A small muscle sensor is worn on the forearm inside a prosthetic socket. Its lead gets tugged whenever the limb is pulled out, and the soldered cores must not feel that. This part holds the lead to the sensor's case.

Datum: the case's outer face is z = 0, with z toward the skin; x runs from the middle of the case along the lead.

- The case body ends at x = 11. Beyond it a tail, 14 mm wide, runs to x = 20.5 with its face at z = 1.8.
- The lead has a round jacket of 2 mm. It lies along x with its axis in that face, half sunk in the tail.
- The tail has two 1.6 mm pilot holes at x = 17.5, y = ±4.
- The socket wall leaves room down to z = -0.8.
- The lead must be replaceable.
- Needed: 40 a year.

The lead has to be gripped by its jacket, and released again with a screwdriver. A flat bar across the tail does this, 6 × 14 mm and 1.8 mm thick, so its outer face lies level with the case at z = 0.

A half-round groove of 1.8 mm diameter crosses the middle. With its twin in the tail it is 0.2 mm narrower than the jacket, so the screws squeeze the lead before the faces meet. The groove leaves 0.9 mm of material beneath it.

Two countersunk 2 mm screws, 4 mm to each side, pull evenly, and their heads sink into the bar so that nothing catches on the socket. The corners are rounded to 2 mm. The bar is laser-sintered PA12, dyed black: it needs no tool and can be printed along with other nylon parts.

CAD program (build123d, mm):

```python
"""Sensor clamp."""

import math
from build123d import *

ADD = Mode.ADD
CUT = Mode.SUBTRACT
FAR = 300
SLIDE = 0.2
SEAT = 0.1
PIN = 2
CLEAR = 2.3
HEAD = 4
SENSOR_LEAD_D, SENSOR_CLAMP_X, SENSOR_CLAMP = 2, 17.5, (6, 14, 1.8)


def polar(r, angle, about=(0, 0)):
    return about[0] + r * math.cos(math.radians(angle)), about[1] + r * math.sin(math.radians(angle))


def heading(a, b):
    return math.degrees(math.atan2(b[1] - a[1], b[0] - a[0]))


def spot(point, out):
    """The place of a screw or pin; its z points out of the work."""
    return Location(Plane(point, z_dir=out))


def outline(*corners):
    """A face whose edge runs anticlockwise through points (x, y) and round circles (x, y, r)."""
    discs = [(c[:2], c[2] if len(c) > 2 else 0) for c in corners]
    pairs = list(zip(discs, discs[1:] + discs[:1]))
    normals = [heading(a, b) - math.degrees(math.acos((r - s) / math.dist(a, b))) for (a, r), (b, s) in pairs]
    edges = []
    for k, ((a, r), (b, s)) in enumerate(pairs):
        before, after = normals[k - 1], normals[k]
        if r:
            edges.append(Edge.make_three_point_arc(polar(r, before, a), polar(r, before + (after - before) % 360 / 2, a), polar(r, after, a)))
        edges.append(Edge.make_line(polar(r, after, a), polar(s, after, b)))
    return Face(Wire(edges))


def panel(x0, x1, y0, y1, r):
    return outline((x0 + r, y0 + r, r), (x1 - r, y0 + r, r), (x1 - r, y1 - r, r), (x0 + r, y1 - r, r))


def upright(face, z0, z1, mode=ADD):
    """Extrudes a sketch of (x, y)."""
    extrude(Pos(0, 0, z0) * face, z1 - z0, (0, 0, 1), mode=mode)


def boss(d, z0, z1, at=Location(), mode=ADD, top=None):
    """A cylinder along the z of a place; a cone if its top has another diameter."""
    with Locations(at * Pos(0, 0, (z0 + z1) / 2)):
        if top is None:
            Cylinder(d / 2, z1 - z0, mode=mode)
        else:
            Cone(d / 2, top / 2, z1 - z0, mode=mode)


def countersinks(places, depth, room=2):
    for place in places:
        boss(CLEAR, -depth, 0, place, CUT)
        boss(PIN, -1, 0, place, CUT, top=HEAD)
        boss(HEAD + 2 * SEAT, 0, room, place, CUT)


ON_X = Location(Plane.YZ)
SENSOR_PADS = (6, 0)
SENSOR_CLAMP_SCREWS = [spot((SENSOR_CLAMP_X, side * 4, 0), (0, 0, -1)) for side in (1, -1)]


def sensor_clamp_outline(rear):
    length, width, _ = SENSOR_CLAMP
    return panel(rear, SENSOR_CLAMP_X + length / 2, -width / 2, width / 2, 2)


def sensor_lead_groove():
    """It is a little narrower than the lead's jacket."""
    boss(SENSOR_LEAD_D - SLIDE, SENSOR_PADS[0], FAR, Pos(0, 0, SENSOR_CLAMP[2]) * ON_X, CUT)


with BuildPart() as clamp:
    upright(sensor_clamp_outline(SENSOR_CLAMP_X - SENSOR_CLAMP[0] / 2), 0, SENSOR_CLAMP[2])
    sensor_lead_groove()
    countersinks(SENSOR_CLAMP_SCREWS, SENSOR_CLAMP[2])

result = clamp.part
```
